An LCD module hangs face up inside a table top, and six identical pieces have to hold it from below. One goes at the middle of each 970 mm edge, and two on each 562 mm edge. That makes 3,600 a year.

The module weighs 7.5 kg. Its back is flat and free for 40 mm in from the edge. Each piece has two tapped M4 pillars to fix to, 5 mm outside the module's edge and 170 mm apart, with their ends level with the module's back. A dust seal of very soft foam, 3 mm thick, lies round the edge of the module's face. It is squeezed to 2 mm when the back is level with the pillars, and pushes the module down on your pieces. There is 18 mm of free space outside the edge.

On the two long edges a sheet steel carrier is screwed down over your piece by the same pillars. It must not touch the module's back. The inside of the table is dry.

Because the pillars end level with the module's back, a flat plate is enough: it lies on both and needs no fold. It is laser cut from 2 mm galvanised DX51D and used as cut.

The plate is 200 x 26 mm. It reaches 15 mm over the module and 11 mm outside the edge, which leaves sheet all round the two 4.5 mm holes, 170 mm apart. Since the pitch is the same on every edge, one part serves all six places.

Each bracket holds a sixth of the module, 12 N, and a sixth of the foam's push. As a freely supported beam with the load in the middle, it would sag 0.35 mm between the pillars under the weight alone. The foam adds to that, but its push is gone once the module has dropped 1 mm, and bending the plate that far takes about 35 N. So the sag stays under 1 mm, and the foam stays squeezed. The thickness also works as a spacer: on the long edges it keeps the carrier 2 mm off the module.

The part in FreeCAD (millimetres):

```python
"""LCD bracket."""

import FreeCAD as App
import Part
from FreeCAD import Vector

M4_HOLE = 4.5
STUD_OUT = 5
STUD_PITCH = 170
BRACKET_T, BRACKET_L, BRACKET_LIP, BRACKET_OUT = 2, 200, 15, 11


def row(x, pitch, count):
    return [(x, (k - (count - 1) / 2) * pitch) for k in range(count)]


BRACKET_STUDS = row(STUD_OUT, STUD_PITCH, 2)

bracket = Part.makeBox(
    BRACKET_OUT + BRACKET_LIP, BRACKET_L, BRACKET_T, Vector(-BRACKET_LIP, -BRACKET_L / 2, 0)
)
corners = [
    e for e in bracket.Edges if abs(e.Vertexes[0].Z - e.Vertexes[1].Z) > BRACKET_T / 2
]
bracket = bracket.makeFillet(2, corners)
for x, y in BRACKET_STUDS:
    bracket = bracket.cut(Part.makeCylinder(M4_HOLE / 2, BRACKET_T, Vector(x, y, 0)))

result = bracket
Part.show(result)
```
